Below its cover, this housing keeps a pool robot's battery and two drive motors dry at 3 m depth (0.03 N/mm²).

Datum: x from the centre plane, y rearward, z from the floor, mm.

- Rests on a deck at z 15.5. Two 4 mm dowels at (±83, −26); four 3.5 tapping screws from below at (±87, −63) and (±87, 4).
- Motors, 36 × 82, along x at y −54.75, z 78, faces at x ±96. Pilot 13; four M3 shoulder screws on a 28 circle, each with a 4 × 1 O-ring. Shaft seals 16 × 7. Pinions start at x ±107.5.
- Battery 150 × 68 × 36, centred at y −34, under a strap 2.2 above it, screwed at (±83, −26).
- Cover seals at z 130 on a 3 mm cord, 202.6 × 98 about y −29.5. Its 3.5 screws, from there: (±21, ±55), (±62, ±55), (±103.4, ±51.4), (±107, 0).
- Front limit y −78, or −90 above z 116; rear limit y 31.
- 30,000 a year.

Leaks and bending under pressure decide this part. Glass-filled polypropylene stands pool water and is stiff enough at 4 mm. The tallest plain wall spans 110 mm: 0.5 × 0.03 × 110² / 4² = 11 N/mm². Five outside ribs stiffen the rear wall.

It is injection moulded as one deep cup with 0.6° draft, so its walls have no seam below the cover. A slide on each side forms the motor's screw holes and its seal seat in one piece, which keeps seal and shaft in line.

The groove in the rim is 2.3 mm deep and squeezes the 3 mm cord by 23 %. Each shoulder screw has a 5.6 mm seat that squeezes its O-ring by a fifth.

Upright lands carry the motors' faces. Ribs on the floor locate the battery; the rear ones are low, so that the pack can swing out behind the motors.

CAD program (CadQuery, mm):

```python
"""Dry box."""

import math
import cadquery as cq

THICK = 3.5
DRAFT = 0.6
SMALL_PILOT = 2.3
SMALL_BOSS = 6.4
LARGE_PILOT = 2.8
LARGE_BOSS = 7.6
SIDES = (1, -1)
AXLE_Y, AXLE_Z = 102, 78
MODULE = 1.5
RING_TEETH = 84
DRIVE_TEETH = 21
MOTOR_Y = -AXLE_Y + MODULE * (RING_TEETH - DRIVE_TEETH) / 2
FLOOR_Z = 12
DECK_Z = FLOOR_Z + THICK
BOX, BOX_Y, BOX_WALL, BOX_TOP, MOTOR_X, BOX_FEET = (201.6, 97, 6), -29.5, 4, 130, 96, [(87, -63), (87, 4)]
GROOVE = (3.8, 2.3)
BOX_SCREWS = [(s * x, BOX_Y + t * y) for x, y in ((21, 55), (62, 55), (103.4, 51.4)) for s in SIDES for t in SIDES] + [(s * 107, BOX_Y) for s in SIDES]
DOWEL_D = 4
DRIVE_MOTOR = (36, 82)
DRIVE_PCD = 28
PILOT_D = 13
SEAL_OD = 16
SEAL_W = 7
SHOULDER_D = 4
RING_SEAT = (5.6, 1.4)
BATTERY = (150, 68, 36)
BATTERY_Y = -34
STRAP_AT = (83, -26)
X, Z = cq.Vector(1, 0, 0), cq.Vector(0, 0, 1)


def lean(height, angle=DRAFT):
    return height * math.tan(math.radians(angle))


def polar(r, angle):
    return r * math.cos(math.radians(angle)), r * math.sin(math.radians(angle))


def outward(at):
    return X if at[0] > 0 else -X


def inward(at):
    return -outward(at)


def facing(at, axis):
    """The axis itself, or outward or inward on that side of the robot."""
    return axis(at) if callable(axis) else axis


def group(solids):
    return cq.Workplane(obj=cq.Compound.makeCompound(solids))


def boss(places, d, length, axis=Z, draft=DRAFT):
    """Round bosses, or cored pockets, that narrow as they run along the axis."""
    return group([cq.Solid.makeCone(d / 2, d / 2 - lean(length, draft), length, cq.Vector(*at), facing(at, axis)) for at in places])


def holes(places, d, depth, axis=Z):
    return group([cq.Solid.makeCylinder(d / 2, depth, cq.Vector(*at), facing(at, axis)) for at in places])


def lead_in(places, d, axis=Z):
    """Chamfers at the mouths of seats."""
    return boss(places, d + 1, 0.6, axis, 45)


def pilots(places, d, depth, axis=Z):
    """Cored holes for tapping screws, with draft."""
    return boss(places, d + 0.1, depth, axis)


def pair(x, y, z):
    return [(s * x, y, z) for s in SIDES]


def flanks(x, places):
    return [(s * x, y, z) for y, z in places for s in SIDES]


BOX_FLOOR = DECK_Z + BOX_WALL
STRAP_Z = BOX_FLOOR + BATTERY[2] + 2.2
DRIVE_SCREWS = [polar(DRIVE_PCD / 2, 45 + 90 * k) for k in range(4)]
SEAL_X = MOTOR_X + 3
MOTOR_WALL = 5


def box_outline(grow, drop=0):
    """The box's outline, grown all round, as the draft leaves it at a drop below the top."""
    inset = lean(drop)
    return (
        cq.Sketch()
        .push([(0, BOX_Y)])
        .rect(BOX[0] + 2 * (grow - inset), BOX[1] + 2 * (grow - inset))
        .reset()
        .vertices()
        .fillet(max(BOX[2] + grow, 1) - inset)
        .reset()
    )


def box_block(grow, depth):
    """A block that narrows from the box's top down."""
    return (
        cq.Workplane("XY", origin=(0, 0, BOX_TOP - depth))
        .placeSketch(box_outline(grow, depth), box_outline(grow).moved(cq.Location(cq.Vector(0, 0, depth))))
        .loft()
    )


def flange_outline():
    return box_outline(4.8).push(BOX_SCREWS).circle(4.6).reset().clean()


def rib_pair(x, y, length, height):
    return (
        cq.Workplane("XY", origin=(0, y, BOX_FLOOR))
        .pushPoints([(x, 0), (-x, 0)])
        .rect(2.6, length)
        .extrude(height, taper=DRAFT)
    )


height, flange, motor = BOX_TOP - DECK_Z, 4.4, [(MOTOR_Y, AXLE_Z)]

# shell and flange
box = (
    box_block(0, height)
    .union(cq.Workplane("XY", origin=(0, 0, BOX_TOP - flange)).placeSketch(flange_outline()).extrude(flange, taper=DRAFT))
    .union(boss([(*p, BOX_TOP - flange) for p in BOX_SCREWS], LARGE_BOSS, 8, -Z))
    .cut(box_block(-BOX_WALL, height - BOX_WALL))
)

# groove and screws of the lid
groove_plane = cq.Workplane("XY", origin=(0, 0, BOX_TOP - GROOVE[1]))
groove = (
    groove_plane.placeSketch(box_outline(GROOVE[0] / 2 + 0.5))
    .extrude(GROOVE[1])
    .cut(cq.Workplane("XY", origin=(0, 0, BOX_TOP - GROOVE[1])).placeSketch(box_outline(0.5 - GROOVE[0] / 2)).extrude(GROOVE[1]))
)
box = box.cut(groove).cut(pilots([(*p, BOX_TOP) for p in BOX_SCREWS], LARGE_PILOT, 10.5, -Z))

# upright lands for the motors' faces
lands = (
    cq.Workplane("XY", origin=(0, MOTOR_Y, AXLE_Z - 9))
    .rarray(2 * MOTOR_X + 1, 2 * DRIVE_SCREWS[0][0], 2, 2)
    .box(1, 5.6, 46)
)

# holes for a motor's shoulder screws, from the wet face inward, with the seats of their O-rings
shoulder_screws = flanks(MOTOR_X + MOTOR_WALL, [(MOTOR_Y + y, AXLE_Z + z) for y, z in DRIVE_SCREWS])

box = (
    box.union(lands)
    .union(boss(flanks(MOTOR_X + 2, motor), DRIVE_MOTOR[0], MOTOR_WALL - 2, outward))
    .union(boss(flanks(SEAL_X, motor), SEAL_OD + 4.6, SEAL_W + 0.5, outward))
    .cut(holes(flanks(SEAL_X, motor), SEAL_OD, SEAL_W + 1, outward))
    .cut(lead_in(flanks(SEAL_X + SEAL_W + 0.5, motor), SEAL_OD, inward))
    .cut(holes(flanks(MOTOR_X - 1, motor), PILOT_D + 0.1, 5, outward))
    .cut(holes(shoulder_screws, SHOULDER_D + 0.1, MOTOR_WALL + 0.5, inward))
    .cut(holes(shoulder_screws, *RING_SEAT, inward))
)

# feet and strap posts
box = (
    box.union(boss([p for foot in BOX_FEET for p in pair(*foot, BOX_FLOOR)], LARGE_BOSS + 0.4, 9.5))
    .cut(pilots([p for foot in BOX_FEET for p in pair(*foot, DECK_Z)], LARGE_PILOT, 10.8))
    .union(boss(pair(*STRAP_AT, BOX_FLOOR), SMALL_BOSS + 1.2, STRAP_Z - BOX_FLOOR))
    .cut(pilots(pair(*STRAP_AT, STRAP_Z), SMALL_PILOT, 9.5, -Z))
    .cut(boss(pair(*STRAP_AT, DECK_Z), DOWEL_D, STRAP_Z - DECK_Z - 11.5))  # they take the chassis' dowels
    .cut(lead_in(pair(*STRAP_AT, DECK_Z), DOWEL_D))
)

# round the battery
box = (
    box.union(rib_pair(BATTERY[0] / 2 + 1.7, BATTERY_Y - 14, 26, 14))
    .union(rib_pair(45, BATTERY_Y - (BATTERY[1] / 2 + 0.4 + 5.5 / 2), 5.5, 14))
    .union(rib_pair(45, BATTERY_Y + (BATTERY[1] / 2 + 0.4 + 15.5 / 2), 15.5, 3))  # low, so that the pack swings out behind the drive motors
)

# stiffen the rear wall
narrowing = 2 * lean(height - 3)
for x in (-82, -41, 0, 41, 82):
    box = box.union(
        cq.Workplane("XY", origin=(x, BOX_Y + BOX[1] / 2 + 0.4, DECK_Z))
        .rect(4 - narrowing, 7.4 - narrowing)
        .workplane(offset=height - 3)
        .rect(4, 7.4)
        .loft()
    )

result = box
```
